A door's worm gearbox has one unused side, and the shaft that passes through it must drive an encoder. The part wanted closes that side and carries the encoder. All heights are from the gearbox's side face.

- Gearbox: spigot 60 in diameter, 3 high; four M6 threads, 12 deep, on a 75 circle; round face of 90, crossed on one side by a straight foot that stands 1.5 above it, 43.5 from the axis.
- The turning hub, 30 in diameter, stands 5 out.
- The shaft, 8 in diameter, ends 36 out. The encoder with its set collar takes up 26 of that.
- Encoder: body 38 in diameter, held by two M3 screws, 6 long, on a 46 circle, through a 1 mm spring plate.
- The encoder must run true to the shaft. Load: only its drag.
- Indoors, 5 to 40 °C; 240 a year.

Running true decides the process: everything round is turned from 6061-T6 bar, and the screw holes are drilled in a jig. A recess of 60.2, 3.2 deep, centres the cover on the spigot with 0.1 mm of play a side, which the encoder's spring plate takes up.

The shaft leaves 36 - 26 = 10 for the cover, so the encoder's seat is 10 high. That is 5 above the turning hub, which has 1 mm all round in a 32 bore.

Only the middle needs that height. The flange is 86 across, which clears the gearbox's foot by 43.5 - 43 = 0.5 mm. It is 5 thick, so a 16 mm M6 screw goes 11 into the 12 of thread. The boss is 63 across and clears the screw heads. Over the recess 6.8 mm of metal remains for the M3 threads, and the screws use 5.

CAD program (CadQuery, mm):

```python
"""End cover. It closes the gearbox's free side and carries the encoder."""

import cadquery as cq

EDGE_BREAK = 0.5
GEARBOX_SPIGOT = 60
GEARBOX_PCD = 75
ENCODER_HOLES = 46
END_COVER_D, END_COVER_T, END_COVER_BOSS, END_COVER_H, END_COVER_BORE, END_COVER_RECESS = 86, 5, 63, 10, 32, (GEARBOX_SPIGOT + 0.2, 3.2)
CLEAR = {3: 3.4, 4: 4.5, 5: 5.5, 6: 6.6, 8: 9, 10: 11}

result = (
    cq.Workplane("XY")
    .circle(END_COVER_D / 2).extrude(END_COVER_T)
    .faces(">Z").workplane().circle(END_COVER_BOSS / 2).extrude(END_COVER_H - END_COVER_T)
    .edges(">Z").chamfer(EDGE_BREAK)
    .faces("<Z").workplane().circle(END_COVER_RECESS[0] / 2).cutBlind(-END_COVER_RECESS[1])
    .edges("<Z").chamfer(EDGE_BREAK)
    .faces(">Z").workplane().hole(END_COVER_BORE)
    .faces(">Z").workplane().polarArray(GEARBOX_PCD / 2, 45, 360, 4).hole(CLEAR[6])
    .faces(">Z").workplane().polarArray(ENCODER_HOLES / 2, 0, 360, 2).hole(3)  # tapped M3
)
```
